Two LED panels light a work bed from inside a canopy, and their dots must not show as glints on shiny parts. Design the piece that spreads the light and closes the canopy from below. 120 a year.

Measure from the midpoint between two camera lenses, at x ±197. The piece lies on a steel frame whose inner edges are at x ±598 and y −328 in front, and on a ledge behind from y 355 to 375. Four M4 spacers, cut to suit, come down at x ±145 and ±432, y 15. It must slide out backwards for cleaning, between columns and arms 1,217 mm apart. The lenses, 28.5 mm across, end 9.5 mm above the frame and look out up to 17° fore and aft, 13° sideways. Expect temperature swings of 20 °C.

Opal acrylic scatters the light through its whole thickness and can be laser-cut from sheet, with clean edges and no tool.

Its outline comes from the frame. At 1,212 × 709 mm it rests on 8 mm of rim at the sides and front and on 18 mm of ledge behind, and still passes between the columns with 2.5 mm at each side. The pane is 5 mm thick and weighs about 5 kg, so a row of four screws supports the middle as well.

Acrylic grows: 432 mm × 0.00007 × 20 °C is 0.6 mm at the outer screws. Holes of 5.5 mm round M4 screws give 0.75 mm each way.

The lenses need a clear view, so there are two windows of 48 × 70 mm. The view is only about 30 mm across there, and the pane passes 4.5 mm under the lenses as it slides out.

CAD program (CadQuery, mm):

```python
"""Diffuser."""

import cadquery as cq

SIDES = (-1, 1)
WALL_Y = 480
CANOPY_Y = -255
RIM_W = 52
DIFFUSER_W = 1212
DIFFUSER_T = 5
DIFFUSER_SCREWS = [(x, 15) for x in (-432, -145, 145, 432)]
CAMERA_X = 197
CAMERA_Y = 125
LENS_WINDOW = 48


def pad(w, h, r, amount, at=((0, 0),)):
    """Rounded rectangles on the XY plane, extruded."""
    return cq.Workplane("XY").pushPoints(at).rect(w, h).extrude(amount).edges("|Z").fillet(r)


front, back = CANOPY_Y + RIM_W - 8 - CAMERA_Y, WALL_Y + 18 - CAMERA_Y
pane = pad(DIFFUSER_W, back - front, 15, DIFFUSER_T, [(0, (front + back) / 2)])
pane = pane.cut(pad(LENS_WINDOW, LENS_WINDOW + 22, 5, DIFFUSER_T, [(s * CAMERA_X, 0) for s in SIDES]))
pane = pane.faces(">Z").workplane(origin=(0, 0, 0)).pushPoints(DIFFUSER_SCREWS).hole(5.5)

result = pane
```
